- Seals the joint between an air duct and the blower that draws from it, in a robot vacuum.
- Datum: the blower's axis and the duct's flat top.
- Duct: 33 mm round opening in a flat land that is about 48 mm across at the round end.
- Blower: flat underside 1.4 mm above the duct's top, with a 33 mm inlet on the same axis. It is screwed to its own posts and must not be lifted or tilted by the seal.
- Pressure difference: up to 2,300 Pa, higher outside the joint.
- The 30 W blower runs at about 16,000 rpm and shakes a little.
- Filtered air, room temperature to warm.
- The blower is lowered on from above during assembly.
- 300,000 a year.

The posts set the blower's height, so the seal only has to fill a 1.4 mm gap whose height varies with the mouldings. Foam does this with little force, and it passes on less of the blower's shaking than a hard joint would.

- The ring is 2 mm thick and is squeezed by 0.6 mm, or 30%. It still touches if the gap comes out a few tenths larger.
- Its hole is 33 mm, equal to both openings, so no step stands in the air stream.
- Its outside is 45 mm. This gives a sealing band 6 mm wide and keeps the ring on the duct's land, with about 1.4 mm left round it.

It is die cut from sheet and glued to the duct. The blower then comes straight down on it, and nothing rubs sideways.

CAD program (build123d, mm):

```python
"""Fan ring."""

from build123d import *

DRAFT = 0.6
FAN_EYE = 33
ADD = Mode.ADD


def disc(at, d):
    return Face(Wire.make_circle(d / 2, Plane((at[0], at[1], 0), x_dir=(3, 4, 0), z_dir=(0, 0, 1))))


def listed(shapes):
    return list(shapes) if isinstance(shapes, (list, tuple)) else [shapes]


def drafted(outline, z0, z1, draft=DRAFT):
    """A prism that has the outline at z0 and narrows toward z1."""
    solid = Solid.extrude(Pos(0, 0, z0) * outline, (0, 0, z1 - z0))
    if not draft:
        return solid
    sides = [f for f in solid.faces() if abs(f.normal_at().Z) < 0.01]
    return solid.draft(sides, Plane((0, 0, z0), z_dir=(0, 0, z1 - z0)), draft)


def pad(outlines, z0, z1, draft=DRAFT, mode=ADD):
    add(prisms(outlines, z0, z1, draft), mode=mode)


def prisms(outlines, z0, z1, draft=0):
    return [drafted(outline, z0, z1, draft) for outline in listed(outlines)]


with BuildPart() as ring:
    pad(disc((0, 0), FAN_EYE + 12) - disc((0, 0), FAN_EYE), 0, 2, 0)

result = ring.part
```
